The nose of a towed sonar vehicle is a plastic dome in two halves, which meet along an upright seam 1 mm wide. Design the small strap that holds the halves flush from inside; four are needed a year, at four places along the seam.

The dome's inside radius is 492 mm and its wall is 8 mm. At each place, each half has one countersunk hole for an M8 screw, 16 mm from the seam's middle and opposite the other. The screws go in from outside, when nobody can reach the inside. The dome floods and carries only its own weight and the wash of the sea. At 6000 m, cold and pressure shrink the halves by about 0.75% more than aluminium, and they must be free to do so along the seam.

Nobody can hold a nut inside the closed dome, so the strap itself carries the threads. It is of 8 mm aluminium 5052-H32. One long strip is cut by laser and rolled, and the four straps are sawn from its middle, as the rolls leave its ends flat. Each is then drilled and tapped M8 right through at 16 mm each side of the seam. That gives each screw one diameter of thread.

Across the seam it is 60 mm wide and straight; along the seam it is curved. A rolled strip cannot follow a sphere both ways, so I set its outer radius to √(492² − 30²) = 491.1 mm. Its two edges then bear on the shells, and the middle stands about 1 mm clear.

It is only 51 mm long, with one screw in each half. No two screws of a strap lie along the seam, so it doesn't hold the plastic back as it shrinks.

The model, in build123d:

```python
"""Nose strap, drawn about the dome's centre: x points out through the strap's middle, z across the seam, which lies at z = 0."""

from collections import namedtuple
from functools import cache
from math import cos, radians, sin, sqrt
from build123d import *

BODY_R = 500
SKIN = 8
SKIN_IN = BODY_R - SKIN
TAIL_R = 590
SCREW_ANGLES = (6, 38, 62)  # from the level, in each quarter
SCREW_ROW = 28  # for the upper and lower bands: each side of the band's middle
STRAP_W, STRAP_ROW = 60, 16
STRAP_SPAN = 3  # degrees each way: the straps are short, so that the shells shrink freely
CRADLE_W, CRADLE_SPAN, CRADLE_SCREWS = 50, 42, (-38, -19, 0, 19, 38)  # degrees from the lowest point
BAND_W, BAND_T = 80, 8
UPPER_BAND, LOWER_BAND = (-12, 192), (208, 332)
Z = Vector(0, 0, 1)
COARSE = {3: 0.5, 4: 0.7, 6: 1, 8: 1.25, 10: 1.5, 12: 1.75, 16: 2, 20: 2.5}
Bore = namedtuple("Bore", "at along d depth thread thread_depth pitch sink reamed flat", defaults=(0, 0, 0, 0, False, False))


def polar(r, angle):
    return r * cos(radians(angle)), r * sin(radians(angle))


def facing(at, way, x_dir=None):
    return Location(Plane(origin=at, x_dir=x_dir, z_dir=way))


def tapped(at, along, d, depth, pitch=None):
    pitch = pitch or COARSE[d]
    return Bore(Vector(at), Vector(along), round((d - pitch) * 10 + 0.01) / 10, depth + 3 * pitch, d, depth, pitch)


def tapped_through(at, along, d, thickness):
    return tapped(at, along, d, thickness + 3 * COARSE[d])


def cut_holes(bores):
    """Drills, taps and countersinks the piece that is being built."""
    tools = []
    for b in bores:
        r, mouth = b.d / 2, max(b.d, b.thread, b.sink) / 2
        wall = [(mouth, 0), (r, r - mouth)] if b.sink else [(mouth, -b.thread_depth), (r, -b.thread_depth)] if b.thread else []
        tools.append(facing(b.at, -b.along) * turned((0, 1), (mouth, 1), *wall, (r, (0 if b.flat else 0.6 * r) - b.depth), (0, -b.depth)))
    add(tools, mode=Mode.SUBTRACT)


@cache
def turned(*half_section):
    with BuildPart() as piece:
        with BuildSketch(Plane.XZ):
            Polygon(*half_section, align=None)
        revolve(axis=Axis.Z)
    return piece.part


def sector(inner, outer, first, last):
    with BuildSketch() as sketch:
        with BuildLine():
            a = CenterArc((0, 0), inner, first, last - first)
            b = CenterArc((0, 0), outer, first, last - first)
            Line(a @ 0, b @ 0)
            Line(a @ 1, b @ 1)
        make_face()
    return sketch.sketch


SKIN_ANGLES = [a for angle in SCREW_ANGLES for a in (angle, 180 - angle, 180 + angle, 360 - angle)]
MIDDLE_ANGLES = (90, 270)
NOSE_STRAP_R, TAIL_STRAP_R, CRADLE_R = (round(sqrt((r - SKIN) ** 2 - (w / 2) ** 2), 1) for r, w in ((BODY_R, STRAP_W), (TAIL_R, STRAP_W), (TAIL_R, CRADLE_W)))
Hoop = namedtuple("Hoop", "r span width holes")


def hoop_of(r, span, width, angles, row):
    return Hoop(r, span, width, [tapped_through((*polar(r, a), z), (*polar(-1, a), 0), 8, BAND_T) for a in angles for z in ((row, -row) if row else (0,))])


HOOPS = {
    "Upper band": hoop_of(SKIN_IN, UPPER_BAND, BAND_W, [a for a in (*SKIN_ANGLES, *MIDDLE_ANGLES) if not UPPER_BAND[1] < a < UPPER_BAND[0] + 360], SCREW_ROW),
    "Lower band": hoop_of(SKIN_IN, LOWER_BAND, BAND_W, [a for a in (*SKIN_ANGLES, *MIDDLE_ANGLES) if LOWER_BAND[0] < a < LOWER_BAND[1]], SCREW_ROW),
    "Nose strap": hoop_of(NOSE_STRAP_R, (-STRAP_SPAN, STRAP_SPAN), STRAP_W, [0], STRAP_ROW),
    "Tail strap": hoop_of(TAIL_STRAP_R, (-STRAP_SPAN, STRAP_SPAN), STRAP_W, [0], STRAP_ROW),
    "Cradle band": hoop_of(CRADLE_R, (270 - CRADLE_SPAN, 270 + CRADLE_SPAN), CRADLE_W, [270 + a for a in CRADLE_SCREWS], 0)}
name = "Nose strap"

r, span, width, holes = HOOPS[name]
with BuildPart() as strip:
    extrude(sector(r - BAND_T, r, *span), width / 2, dir=Z, both=True)
    cut_holes(holes)

result = strip.part
```
